A telescopic electric strut drives the knee of an exoskeleton. This part closes the lower end of its tube and guides the rod that slides out. Ten a year.

- Tube: 30 mm outside, with an internal thread M28 × 1, 12 mm deep.
- Rod: 14 mm, aluminium, sliding at up to 0.38 m/s over a 230 mm stroke.
- A bought snap-in wiper, 18 mm outside and 3 mm wide, must sit near the outer end and stay in when the rod moves out.
- At full extension a ring-shaped cushion, 25 mm outside and 14.5 mm inside, lands on the part's inner end with up to 1.25 kN.
- Grease inside, dust and cloth fibres outside.
- It must come out by hand for service.

Guide, plug and wiper seat fit in one turned piece. Acetal slides well on the aluminium rod, so no separate bearing is needed.

The bore is 14.15 mm, 0.15 mm over the rod, and guides it for 13 mm. Outside it lies the wiper's 18 mm seat, and then a lip of 16.6 mm, 1 mm thick. The wiper snaps past the lip, which holds it when the rod drags it outward.

The thread is M28 × 1 over 8 mm, with a 2 mm relief so that the flange seats against the tube. The cushion's 1.25 kN shears about π × 27 × 8 × 0.5 = 340 mm² of thread: under 4 MPa.

The 7 mm flange is 30 mm across, flush with the tube, and gives a grip for unscrewing. Thread and bore are cut in one chucking, so the rod runs true to the tube.

The model, in CadQuery:

```python
"""Mouth bush. Guides the rod; a wiper snaps in behind the lip of its mouth."""

import cadquery as cq

FINE, RELIEF = 1, 2  # pitch of the strut's threads, and the width of their reliefs
NOSE_L = 10
GUIDE_PLAY = 0.3
TUBE_D = 30
TUBE_THREAD = 28
MOUTH_FLANGE, WIPER, WIPER_LIP = 7, (18, 3), (16.6, 1)
ROD_D = 14

# the lip of the mouth, and the wiper's groove behind it
mouth = (
    cq.Workplane("XY", origin=(0, 0, -MOUTH_FLANGE))
    .circle(WIPER_LIP[0] / 2)
    .extrude(WIPER_LIP[1])
    .faces(">Z")
    .workplane()
    .circle(WIPER[0] / 2)
    .extrude(WIPER[1])
)

bush = (
    cq.Workplane("XY", origin=(0, 0, -MOUTH_FLANGE))
    .circle(TUBE_D / 2)
    .extrude(MOUTH_FLANGE)
    .faces("<Z")
    .chamfer(0.7)
    # a fine thread that ends in a relief
    .faces(">Z")
    .workplane()
    .circle((TUBE_THREAD - 1.5 * FINE) / 2)
    .extrude(RELIEF)
    .faces(">Z")
    .workplane()
    .circle(TUBE_THREAD / 2)
    .extrude(NOSE_L - RELIEF)
    # the rod's guide
    .faces(">Z")
    .workplane()
    .hole(ROD_D + GUIDE_PLAY / 2)
    .faces(">Z")
    .chamfer(0.7)
    .cut(mouth)
)

result = bush
```
